- Fixed pivot for the lower end of a swinging thumb on a prosthetic hand; the thumb turns 90 degrees on it, many times a day.
- Datum: the palm's base, on the thumb's axis; z up. The pin goes in from below.
- Palm: nylon, with a 2.3 mm hole from z 0 to 3.8.
- Thumb's lug: nylon, z 4.3 to 7, bored 2.1 mm.
- A servo's underside lies above, at z 7.5.
- Below, the wrist has a notch 4.4 mm wide, with its floor at z -3.4.
- Side load from the lug: up to 45 N, when someone leans on the open thumb.
- It must not work its way out, and there is no room for a nut or clip.
- Sweat may get under the glove.
- 20 a year.

Sweat and a 2 mm running diameter point to stainless steel. Grade 303 turns cleanly, and seat and journal are cut in one chucking so that they run true to each other.

The journal is 2 mm, 0.1 mm under the lug's bore. The 45 N acts about 2.2 mm above the seat: 45 x 2.2 / 0.785 = 126 MPa, well below the yield of about 240. The pin ends at z 7, level with the lug's top and 0.5 mm short of the servo.

The seat is 2.35 mm in a 2.3 mm hole, a light press. Near its upper end a 2.4 mm barb slopes toward the tip and has a square back, with a shallow groove behind it. The nylon closes in there and resists the pin's return.

The head, 3.2 mm across and 2.8 mm high, sets the depth. It fits the notch below with 0.6 mm to spare, so even a loose pin stays in the lug.

The part in CadQuery (millimetres):

```python
"""Pivot pin. Pressed into the palm up to its head, where the nylon closes behind its barb; the plain end runs in the thumb's lug."""

import cadquery as cq

PIN_HEAD_D, PIN_HEAD_H = 3.2, 2.8
PIN_HOLE = 2.3
PIN_PRESS = 0.05
BARB_D, BARB_AT, BARB_L = 2.4, 3, 0.5
PIN_GROOVE_D, PIN_GROOVE_W = 2.15, 0.4  # behind the barb
PIN_D, PIN_L, PIN_CHAMFER = 2, 7, 0.2

head, seat, r, c = PIN_HEAD_D / 2, (PIN_HOLE + PIN_PRESS) / 2, PIN_D / 2, PIN_CHAMFER
result = (
    cq.Workplane("XZ")
    .polyline([
        (0, -PIN_HEAD_H), (head - c, -PIN_HEAD_H), (head, c - PIN_HEAD_H), (head, 0), (seat, 0),
        (seat, BARB_AT - PIN_GROOVE_W), (PIN_GROOVE_D / 2, BARB_AT - PIN_GROOVE_W), (PIN_GROOVE_D / 2, BARB_AT), (BARB_D / 2, BARB_AT),
        (r, BARB_AT + BARB_L), (r, PIN_L - c), (r - c, PIN_L), (0, PIN_L),
    ])
    .close()
    .revolve(360, (0, 0, 0), (0, 1, 0))
)
```
